Between shows a 0.94 kg quadcopter hangs on two threads, and each thread needs something to hold it that comes off without tools before flight. It fits a 2.7 mm hole in a printed deck 2 mm thick, and can only be put in from above. Under the rear hole there is a passage, 3 mm wide at its rear end and 8.4 mm in front of that, which runs 7.5 mm forward from the hole's centre. An antenna jack lies in it, and its hexagon reaches up to 4.4 mm below the deck's top. If one thread breaks, the other carries everything, 9.2 N. Two are needed a year, for use indoors.

With access only from above, the simplest answer is a bent wire whose toe swings through the hole and catches under the deck.

The wire is 1.4 mm stainless spring steel. The toe reaches 4.6 mm to one side of the stem and lies 0.7 mm below the deck, which leaves the play to swing it out again; its underside is 4.1 mm below the deck's top, inside the passage and higher than the jack.

Above the deck the neck is cranked by 55°, so the eye's centre comes 2.45 mm to the toe's side. The thread then pulls nearly over the toe, and the hook doesn't lever itself out. The eye has a centre-line radius of 3 mm and stays open, so a loop slips on.

If one thread breaks, the craft swings and pulls sideways, up to 11 mm above the deck: 9.2 x 11 / 0.27 = 375 MPa once it hangs still. During the swing the pull can reach about three times the weight at most, and the stress 3 x 375 = 1125 MPa, which hard-drawn spring wire of some 1800 MPa tensile strength still bears. Whether the toe then holds is to be tested. All bends lie in one plane.

The part in FreeCAD (millimetres):

```python
"""Hook. A wire hook for hanging the craft up; its toe lies under the deck."""

import math
import FreeCAD as App
import Part
from FreeCAD import Vector

WALL = 2
HOOK_D = 1.4
HOOK_TOE = 2.5
HOOK_STEM = 2.8
HOOK_CRANK = 55
HOOK_NECK = 4
HOOK_BEND = 2.1
HOOK_EYE = 3
HOOK_WRAP = 235
HOOK_LOW = -WALL - HOOK_D / 2 - 0.7


def turned(x, z, angle):
    """A point of the x-z plane, turned from +x toward +z."""
    c, s = math.cos(math.radians(angle)), math.sin(math.radians(angle))
    return Vector(x * c - z * s, 0, x * s + z * c)


def arc(center, radius, start, size):
    """An arc in the x-z plane, its angles running from +x toward +z."""
    points = [center + turned(radius, 0, start + size * t) for t in (0, 0.5, 1)]
    return Part.Arc(*points).toShape()


toe = Vector(-HOOK_BEND - HOOK_TOE, 0, HOOK_LOW)
toe_end = Vector(-HOOK_BEND, 0, HOOK_LOW)
stem_start = Vector(0, 0, HOOK_LOW + HOOK_BEND)
stem_end = stem_start + Vector(0, 0, HOOK_STEM)
crank_center = stem_end - Vector(HOOK_BEND, 0, 0)
neck_start = crank_center + turned(HOOK_BEND, 0, HOOK_CRANK)
neck_end = neck_start + turned(0, HOOK_NECK, HOOK_CRANK)
eye_center = neck_end + turned(HOOK_EYE, 0, HOOK_CRANK)

path = Part.Wire([
    Part.makeLine(toe, toe_end),
    arc(toe_end + Vector(0, 0, HOOK_BEND), HOOK_BEND, -90, 90),
    Part.makeLine(stem_start, stem_end),
    arc(crank_center, HOOK_BEND, 0, HOOK_CRANK),
    Part.makeLine(neck_start, neck_end),
    arc(eye_center, HOOK_EYE, 180 + HOOK_CRANK, -HOOK_WRAP),
])
profile = Part.Wire([Part.makeCircle(HOOK_D / 2, toe, Vector(1, 0, 0))])
hook = path.makePipeShell([profile], True, False)

result = hook
Part.show(result)
```
